This is the foot of a medical cart. It joins four castors to a single column. The datum is the floor under the column's axis, with x to the right, y to the rear and z up.

- Castors: M12 stems 20 mm long, seats at z 191, at (±228, −300) and (±228, 162). They swivel freely below their seats.
- Column: 84 x 60 mm with 8 mm corners, lower end at z 318. It has four M8 threads, 24 mm deep, at (±33, ±10), and must not turn or shift.
- Two shelf posts on M8 studs at (±136, −140), seats at z 242.
- Load: 770 N in all. On uneven floors two diagonal wheels carry it, 385 N each.
- All seats must be parallel.
- Wiped daily with disinfectant. 60 a year.

Four spread legs, a raised column seat and two post seats in one piece suit a sand casting at 60 a year. A356 fills thin ribs well. The legs are channels open below, 54 mm wide with 6 mm walls and 2° of draft, so one core forms the whole hollow.

Near the hub a leg is about 43 mm high: 385 N × 300 mm over some 4,900 mm³ gives about 24 MPa. Round each stem the metal stays solid for 22 mm, which holds a 24 mm deep M12 thread.

The column stands in a pocket 4 mm deep with 0.2 mm of play a side, which locates it and stops it turning. Four M8 screws come up through the 14 mm of roof left under it, and the hollow pedestal gives the key access. Column, castor and post seats are milled parallel after casting, and the rest is powder coated for wiping.

CAD program (FreeCAD, mm):

```python
"""Base."""

import math

import FreeCAD as App
import Part
from FreeCAD import Vector


def slope(angle):
    return math.tan(math.radians(angle))


def grid(us, vs):
    return [(u, v) for v in vs for u in us]


def both(size, middle=0):
    return middle - size, middle + size


def mirrored(half):
    """A whole outline from its right half, which runs from the bottom to the top."""
    return [*half, *[(-u, *rest) for u, *rest in reversed(half) if u]]


UP = Vector(0, 0, 1)
DOWN = Vector(0, 0, -1)
BACK = Vector(0, 1, 0)
CLEAR = {3: 3.4, 4: 4.5, 5: 5.5, 6: 6.6, 8: 9}  # clearance holes, ISO 273 medium
PITCH = {3: 0.5, 4: 0.7, 5: 0.8, 6: 1, 8: 1.25, 10: 1.5, 12: 1.75}
TRACK, FRONT_AXLE, REAR_AXLE = 456, -300, 162
STEMS = grid(both(TRACK / 2), (FRONT_AXLE, REAR_AXLE))
CASTOR_H, STEM_L = 191, 20
LEG_W, LEG_EDGE, BASE_WALL, BASE_DRAFT = 54, 17, 6, 2
LEG_ROOTS = ((50, 0), (40, 18))  # where the middle lines of front and rear legs begin
HUB_FRONT, HUB_REAR = -62, 58
HUB_TOP, TIP_TOP, ARCH_TOP, ARCH_SPAN = 246, 230, 208, 200
PEDESTAL, PEDESTAL_TOP, PEDESTAL_ROOF, PILOT_DEEP, PILOT_PLAY = (106, 84), 322, 18, 4, 0.2
TIP_SOLID = 22  # solid metal round each stem
POSTS, POST_SEAT, POST_BOSS, POST_STUD_DEEP = [(x, -140) for x in both(136)], 242, 32, 16
COLUMN = (84, 60)
COLUMN_R = 8
COLUMN_FOOT = PEDESTAL_TOP - PILOT_DEEP
PORTS = grid(both(33), both(10))


def shifted(corners, by):
    """Corners (u, v) or (u, v, radius), moved to the left of their run; the arcs keep their centres."""
    points, out = [Vector(c[0], c[1], 0) for c in corners], []
    for k, here in enumerate(points):
        come = (here - points[k - 1]).normalize()
        go = (points[(k + 1) % len(points)] - here).normalize()
        spot = here + Vector(0, 0, by).cross(come + go) * (1 / (1 + come.dot(go)))
        radius = corners[k][2] if len(corners[k]) > 2 else 0
        if radius:
            radius -= by * math.copysign(1, come.cross(go).z)
        out.append((spot.x, spot.y, max(radius, 0)))
    return out


def outline(corners, inset=0, z=0):
    """A wire through corners (u, v) or (u, v, radius) that run counter-clockwise, drawn in by inset."""
    corners = shifted(corners, inset)
    points, arcs = [Vector(u, v, z) for u, v, _ in corners], []
    for k, here in enumerate(points):
        back = (points[k - 1] - here).normalize()
        on = (points[(k + 1) % len(points)] - here).normalize()
        radius = corners[k][2]
        half = math.acos(max(-1, min(1, back.dot(on)))) / 2
        reach = radius / math.tan(half)
        middle = here + (back + on).normalize() * (radius * (1 / math.sin(half) - 1)) if radius else None
        arcs.append((here + back * reach, middle, here + on * reach))
    edges = []
    for (start, middle, end), following in zip(arcs, arcs[1:] + arcs[:1]):
        if middle is not None:
            edges.append(Part.Arc(start, middle, end).toShape())
        if (following[0] - end).Length > 1e-6:
            edges.append(Part.LineSegment(end, following[0]).toShape())
    return Part.Wire(edges)


def rectangle(width, depth, radius):
    """The corners of a rounded rectangle about the origin."""
    u, v = width / 2, depth / 2
    return [(-u, -v, radius), (u, -v, radius), (u, v, radius), (-u, v, radius)]


def tapered(corners, z, height, taper):
    """A solid that rises from z and draws in by the taper."""
    return Part.makeLoft([outline(corners, 0, z), outline(corners, height * slope(taper), z + height)], True, True)


def upright(profile):
    """A face in the XZ plane."""
    return Part.Face(outline(profile)).rotated(Vector(0, 0, 0), Vector(1, 0, 0), 90)


def rods(places, way, diameter, length):
    """Cylinders that start at the places and run along way."""
    return [Part.makeCylinder(diameter / 2, length, at, way) for at in places]


def turned(profile, at):
    """A profile of (radius, height) or (radius, height, corner radius), turned about the vertical through at."""
    return upright(profile).revolve(Vector(0, 0, 0), UP, 360).translated(at)


def drilled(places, diameter, depth, point=118):
    """Blind holes from below that end in the drill's point."""
    tip = [(0, 0), (diameter / 2, 0), (diameter / 2, depth), (0, depth + diameter / 2 / slope(point / 2))]
    return [turned(tip, at) for at in places]


def tapped(shape, places, size, depth):
    """Blind threads from below at their major diameter, drilled three pitches deeper."""
    pitch = PITCH[size]
    shape = shape.cut(drilled(places, round(size - pitch + 0.01, 1), depth + 3 * pitch))
    return shape.cut(rods(places, UP, size, depth))


def level(spots, z):
    return [Vector(x, y, z) for x, y in spots]


def top_edges(shape):
    return max(shape.Faces, key=lambda face: face.CenterOfMass.z).Edges


def base_plan(shorter=0):
    """Four legs round the hub, with round tips and blended crotches."""
    legs = []
    for y, root in zip((FRONT_AXLE, REAR_AXLE), LEG_ROOTS):
        tip = Vector(TRACK / 2, y, 0)
        way = (tip - Vector(root[0], root[1], 0)).normalize()
        legs.append((tip, Vector(0, 0, LEG_W / 2).cross(way), way))
    (front, front_left, front_way), (rear, rear_left, rear_way) = legs

    tips = []
    for tip, left, way in legs:
        ends = [tip + way * (LEG_W / 2 - shorter) + left * side for side in (-1, 1)]
        tips.append([(end.x, end.y, LEG_W / 2 - 2) for end in ends])

    def on_line(point, way, y):
        return (point + way * ((y - point.y) / way.y)).x

    gap = rear - rear_left - front - front_left
    waist = front + front_left + front_way * (gap.cross(rear_way).z / front_way.cross(rear_way).z)
    half = [
        (on_line(front - front_left, front_way, HUB_FRONT), HUB_FRONT, 75),
        *tips[0],
        (waist.x, waist.y, 45),
        *tips[1],
        (on_line(rear + rear_left, rear_way, HUB_REAR), HUB_REAR, 70),
    ]
    return mirrored(half)


def base_body(inset=0, shorter=0):
    """The cross down to the castor seats, with its arched top; with inset, the hollow in it."""
    cross = tapered(shifted(base_plan(shorter), inset), CASTOR_H, HUB_TOP - CASTOR_H + 5, BASE_DRAFT)
    crown = (TRACK / 2) ** 2 / (2 * (HUB_TOP - TIP_TOP))
    middle = Vector(0, -400, HUB_TOP - crown)
    # the cylinder's seam is turned to the bottom, so that the arched top is one face
    arched = Part.makeCylinder(crown - inset, 800, middle, BACK).rotated(middle, BACK, 180)
    cross = cross.common(arched)
    return cross.makeFillet(LEG_EDGE - inset, top_edges(cross))


def base_casting():
    """The outside of the casting: cross, pedestal and the seats of the posts."""
    width, depth = PEDESTAL[0] + 2, PEDESTAL[1] + 2
    pedestal = tapered(rectangle(width, depth, 18), HUB_TOP - 12, PEDESTAL_TOP - HUB_TOP + 12, 1.2)
    casting = base_body().fuse(pedestal).removeSplitter()
    # the foot of the pedestal, where it meets the cross
    foot = [
        e for e in casting.Edges
        if all(abs(v.X) < width / 2 and abs(v.Y) < depth / 2 and abs(v.Z - HUB_TOP) < 6 for v in e.Vertexes)
    ]
    casting = casting.makeFillet(3.5, foot)
    for x, y in POSTS:
        boss = [(0, POST_SEAT - 22), (POST_BOSS / 2 + 1, POST_SEAT - 22), (POST_BOSS / 2, POST_SEAT), (0, POST_SEAT)]
        casting = casting.fuse(turned(boss, Vector(x, y, 0))).removeSplitter()
        # the foot of the boss, below its seat
        foot = [
            e for e in casting.Edges
            if all(math.hypot(v.X - x, v.Y - y) < POST_BOSS / 2 + 1 and v.Z < POST_SEAT - 0.01 for v in e.Vertexes)
        ]
        casting = casting.makeFillet(2, foot)
    return casting


def base_hollow():
    """All that the core leaves free: the arch under the legs, their channels and the inside of the pedestal."""
    hollow = base_body(BASE_WALL, LEG_W / 2 - BASE_WALL + TIP_SOLID)
    inside = rectangle(PEDESTAL[0] - 8, PEDESTAL[1] - 8, 14)
    hollow = hollow.fuse(tapered(inside, CASTOR_H, PEDESTAL_TOP - PEDESTAL_ROOF - CASTOR_H, 1.2)).removeSplitter()
    hollow = hollow.makeFillet(4, top_edges(hollow))
    for x, y in POSTS:
        post = [(0, POST_SEAT - 28), (11, POST_SEAT - 28, 3), (12, POST_SEAT), (0, POST_SEAT)]
        hollow = hollow.cut(turned(post, Vector(x, y, 0)))
    arch = upright(mirrored([(ARCH_SPAN, CASTOR_H), (0, ARCH_TOP, 500)]))
    arch = arch.translated(Vector(0, -350, 0)).extrude(Vector(0, 700, 0))
    return hollow.fuse(arch).removeSplitter()


base = base_casting().cut(base_hollow())
pilot = outline(rectangle(COLUMN[0] + 2 * PILOT_PLAY, COLUMN[1] + 2 * PILOT_PLAY, COLUMN_R), 0, COLUMN_FOOT)
base = base.cut(Part.Face(pilot).extrude(Vector(0, 0, PILOT_DEEP)))  # pilot for the column
base = base.cut(rods(level(PORTS, PEDESTAL_TOP), DOWN, CLEAR[8], 30))
base = tapped(base, level(STEMS, CASTOR_H), 12, STEM_L + 4)
base = base.cut(rods(level(POSTS, POST_SEAT), DOWN, 6.8, 40))
base = base.cut(rods(level(POSTS, POST_SEAT), DOWN, 8, POST_STUD_DEEP))

result = base
Part.show(result)
```
